Design the worm for the robot's turret and wrist drives. It turns a throated bronze wheel with 40 teeth, module 1.5, face 14 mm, outside diameter 64.2 mm, at 39 mm between axes; the wheel's pitch radius is 30.1 mm. One turn of the worm moves the wheel one tooth. The joint must stay put with the motor off.

From the worm's middle: two angular contact bearings, 10 x 26 x 8 mm, have their inner faces at 20 mm on either side. On the motor side a coupling hub with an 8 mm D bore begins at 29.5 mm, and the motor's shaft ends at 38.5 mm. The worm goes in endwise through one 26 mm bearing bore, with the wheel already in place.

The wheel carries 57 Nm, 70 Nm at peak. Grease for life. 120 a year.

Wheel and centre distance leave a pitch diameter of 17.8 mm, so a single start has a lead angle of 4.8°. I expect an efficiency of about 0.42. Below one half, the wheel can't drive the worm back.

At 57 Nm the thrust is 57 / 0.0301 = 1.9 kN, all of it sliding on bronze. That calls for a hard, smooth flank: 16MnCr5, turned and thread-chased, then case-hardened, with the flanks polished and the bearing seats ground.

The thread is 26 mm long. The wheel's teeth cover about 22 mm along the pitch line, so every tooth in mesh is fully backed. Its outside diameter of 20.8 mm passes the 26 mm bore, and the worm screws itself in through the wheel's throat.

Necks of 13.5 mm, just under the thread's root, let the chasing tool run out and give the bearings a shoulder. The 8 mm tail ends at 37.5 mm, 1 mm short of the motor's shaft, with a flat for the coupling.

The model, in build123d:

```python
"""Worm."""

import math
from build123d import *

MODULE = 1.5
WORM_PD = 17.8
LEAD_ANGLE = math.degrees(math.asin(MODULE / WORM_PD))
LEAD = math.pi * MODULE / math.cos(math.radians(LEAD_ANGLE))
WORM_L = 26
WORM_SEAT = 10.009
WORM_TAIL = 37.5
FLAT_L = 9
AXES = {"X": Vector(1, 0, 0), "Y": Vector(0, 1, 0), "Z": Vector(0, 0, 1)}
CUT = Mode.SUBTRACT


def rect(x0, x1, y0, y1, r=0):
    return [(x0, y0, r), (x1, y0, r), (x1, y1, r), (x0, y1, r)]


def work_plane(axis, level):
    return {"X": Plane.YZ.offset(level), "Y": Plane.XZ.offset(-level), "Z": Plane.XY.offset(level)}[axis]


def outline(corners, plane=Plane.XY, bevel=False):
    """A sketch through corners (x, y) or (x, y, radius); with bevel the third number is a chamfer."""
    points, runs = [Vector(*c[:2]) for c in corners], []
    for k, corner in enumerate(corners):
        here, size = points[k], corner[2] if len(corner) > 2 else 0
        back, on = (points[k - 1] - here).normalized(), (points[(k + 1) % len(points)] - here).normalized()
        half = math.radians(back.get_angle(on)) / 2
        leg = size if bevel or not size else size / math.tan(half)
        crown = here + (back + on).normalized() * (size / math.sin(half) - size) if size and not bevel else None
        runs.append((here + back * leg, crown, here + on * leg))
    with BuildSketch(plane) as sketch:
        with BuildLine():
            for k, (start, crown, end) in enumerate(runs):
                if (runs[k - 1][2] - start).length > 1e-6:
                    Line(runs[k - 1][2], start)
                if crown is not None:
                    ThreePointArc(start, crown, end)
                elif (end - start).length > 1e-6:
                    Line(start, end)
        make_face()
    return sketch.sketch


def pad(corners, lo, hi, axis="Z", mode=Mode.ADD):
    extrude(outline(corners, work_plane(axis, lo)), amount=hi - lo, dir=AXES[axis], mode=mode)


def turned(profile, mode=Mode.ADD):
    """Revolves (diameter, z) or (diameter, z, chamfer) about z."""
    revolve(outline([(p[0] / 2, *p[1:]) for p in profile], Plane.XZ, bevel=True), Axis.Z, mode=mode)


def worm_blank(tail, seat=WORM_SEAT):
    with BuildPart() as p:
        d, end = WORM_PD + 2 * MODULE, WORM_L / 2
        turned([(0, -27.5), (seat, -27.5, 0.5), (seat, -20), (13.5, -20), (13.5, -end), (d, -end, 1), (d, end, 1), (13.5, end),
                (13.5, 20), (seat, 20), (seat, 29, 0.4), (8, 29), (8, tail, 0.5), (0, tail)])
    return p.part


WORM_ROOT = WORM_PD - 2.5 * MODULE
WORM_GAP = LEAD / 2 - 2.5 * MODULE * math.tan(math.radians(20))
tail = WORM_TAIL
flat = FLAT_L - 1

root, flare = WORM_ROOT / 2, 3.6 * math.tan(math.radians(20))
gap = outline([(root, -WORM_GAP / 2), (root + 3.6, -WORM_GAP / 2 - flare), (root + 3.6, WORM_GAP / 2 + flare), (root, WORM_GAP / 2)], Plane.XZ)
with BuildPart() as groove:
    sweep(gap, Edge.make_helix(LEAD, LEAD, root), is_frenet=True)
with BuildPart() as p:
    add(worm_blank(tail), rotation=(0, 0, 90))
    for k in range(-4, 4):
        add(groove.part.moved(Pos(0, 0, k * LEAD)), mode=CUT)
    pad(rect(3, 5, -4, 4), tail - flat, tail, mode=CUT)  # flat for the coupling

result = p.part
```
